Two of a spraying drone's rotors turn anticlockwise, seen from above, and each needs two of these blades: 20,000 a year. A blade folds on a 10 mm steel bush, 42 mm from the rotor's axis, between 28 mm friction washers that stand 8 mm apart and press with 250 N; the next rotor's axis is 1,176 mm away. It must lift about 60 N at 2,100 rpm and 104 N at 2,750 rpm, in spray, dust and sun.

A twisted, cambered blade comes complete from a mould, at a fraction of the cost of laid carbon. Glass-filled nylon is tough against grit, and rotation helps to hold the blade out.

The tip lies 466 mm from the bolt, 508 mm from the axis, and leaves 160 mm to the next rotor's disc. The blade is widest, 87 mm in plan, at 95 to 125 mm from the bolt. Pitch falls from 17° there to 7° at the tip, because the tip moves faster. Thickness falls from 5.7 to 2.1 mm, which keeps mass inboard. The trailing edge keeps a land of about 0.9 mm so that the mould fills.

At 2,750 rpm about 0.15 kg, centred 234 mm out, pulls with 2.9 kN. On a 10 mm bush through 8 mm of root that is 36 MPa. The root is 32 mm wide; pockets leave a 3.6 mm web between ribs, so it cools evenly and sinks little. Bending at the root and fatigue in wet nylon are still to be tested. Sharp inside corners start cracks in glass-filled nylon, and walls without draft stick in the mould, so the pockets' walls have 1° of draft and their corners a radius of 0.5 mm. A step from the 8 mm root to the blade would put a sharp corner where bending peaks, and over the blade's crown it would be less than 1 mm high, too low for a radius of 1 mm. So the root slopes down instead, by 1 in 3, and meets the thick middle of the blade at about 20°. The mould's edge along that line is rounded to 1 mm, which at 20° moves the surface by only 0.02 mm and isn't drawn. The pockets stop short of the slope; between them the root is solid, up to about 7 mm thick, and may sink a little more there.

The model, in CadQuery:

```python
"""Anticlockwise blade, from the middle of its root on the folding bush's axis: x runs out to the tip and z up."""

import math
import cadquery as cq

BLADE = [(18, 14, -14, 0, 5.6, 0), (34, 18, -21, 5, 5.6, 1), (52, 22, -33, 12, 5.6, 2.3), (72, 26, -50, 16, 5.6, 3.8), (95, 29, -58, 17, 5.6, 4.7), (125, 30, -57, 16, 5.5, 4.9),
         (165, 29, -52, 14.5, 5.3, 4.6), (215, 28, -46, 12.5, 5, 4.2), (275, 25, -39, 10.5, 4.5, 3.6), (335, 22, -33, 9, 4, 3.1), (390, 20, -28, 8, 3.4, 2.7),
         (430, 18, -24, 7.5, 3, 2.3), (452, 16, -22, 7, 2.6, 2), (466, 10, -21, 7, 2, 1.5)]
BLADE_ROOT_D = 32
BLADE_ROOT_R = 13
BLADE_ROOT_T = 8
BLADE_LAND = 0.9
ROOT_COVE = 0.5  # inside corners of the root's pockets
BUSH_D = 10


def polar(r, angle):
    return r * math.cos(math.radians(angle)), r * math.sin(math.radians(angle))


def lean(height, angle):
    return height * math.tan(math.radians(angle))


def outline(length, width, z, r=0, x=0):
    """A rectangle at height z with its middle at x, and its corners rounded to r."""
    sketch = cq.Sketch().rect(length, width)
    if r:
        sketch = sketch.vertices().fillet(r)
    return sketch.moved(cq.Location((x, 0, z)))


def drafted(length, width, z0, z1, r=0, angle=1):
    """A prism that narrows from z0 to z1."""
    by = 2 * lean(z1 - z0, angle)
    return cq.Workplane("XY").placeSketch(outline(length, width, z0, r), outline(length - by, width - by, z1, r)).loft(ruled=True)


def blade_plane(x, pitch):
    """The plane of a section, with its first axis along the chord."""
    return cq.Plane((x, 0, 0), (0, *polar(1, pitch)), (1, 0, 0))


def aerofoil(x, leading, trailing, pitch, thickness, camber):
    nose, tail = (y / math.cos(math.radians(pitch)) for y in (leading, trailing))
    points = []
    for k in range(-9, 10):
        s = 1 - math.cos(math.radians(10 * k))
        half = thickness * 1.3 * math.sqrt(s) * (1 - s) + BLADE_LAND / 2 * s * s
        points.append((nose + (tail - nose) * s, 4 * camber * s * (1 - s) + math.copysign(half, k)))
    return cq.Workplane(blade_plane(x, pitch)).spline(points).close().val()


def root_pockets():
    """The rooms between the ribs on the root's upper face, drafted and rounded in every corner."""
    top = BLADE_ROOT_T / 2 + 1
    size = BLADE_ROOT_D - 2 * 2.6
    corner = BLADE_ROOT_R - 2.6
    bush_r = BUSH_D / 2 + 3
    pockets = drafted(size, size, 1.8, top, corner, -1)
    pockets = pockets.cut(cq.Solid.makeCone(bush_r, bush_r - lean(BLADE_ROOT_T, 1), BLADE_ROOT_T))
    rib = drafted(60, 2, 0, BLADE_ROOT_T)
    for angle in (0, 30, 90, 150):
        pockets = pockets.cut(rib.rotate((0, 0, 0), (0, 0, 1), angle))

    def is_crease(edge):
        """Neither on the open rim nor where a flat wall runs smoothly into a round corner."""
        c = edge.Center()
        return c.z < top - 0.01 and abs(abs(abs(c.x) - abs(c.y)) - corner) > 0.01

    return pockets.edges().filter(is_crease).fillet(ROOT_COVE)


def make_blade_ccw():
    half = BLADE_ROOT_D / 2
    top = BLADE_ROOT_T / 2
    face = BLADE_ROOT_D - 2 * lean(top, 1)  # under the washers
    bore_r = (BUSH_D + 0.15) / 2
    # The root slopes down to the blade; the mould's edge at the slope's foot is rounded to 1 mm
    root = (
        cq.Workplane("XY")
        .placeSketch(
            outline(28 + half, BLADE_ROOT_D, 0, BLADE_ROOT_R, x=(28 - half) / 2),
            outline(face, face, top, BLADE_ROOT_R),
        )
        .loft(ruled=True)
        .cut(cq.Solid.makeCone(bore_r, bore_r + lean(top, 0.6), top))
        .cut(root_pockets())
    )
    blade = cq.Workplane(obj=cq.Solid.makeLoft([aerofoil(*row) for row in BLADE]))
    return blade.union(root.rotate((0, 0, 0), (1, 0, 0), 180)).union(root)


result = make_blade_ccw()
```
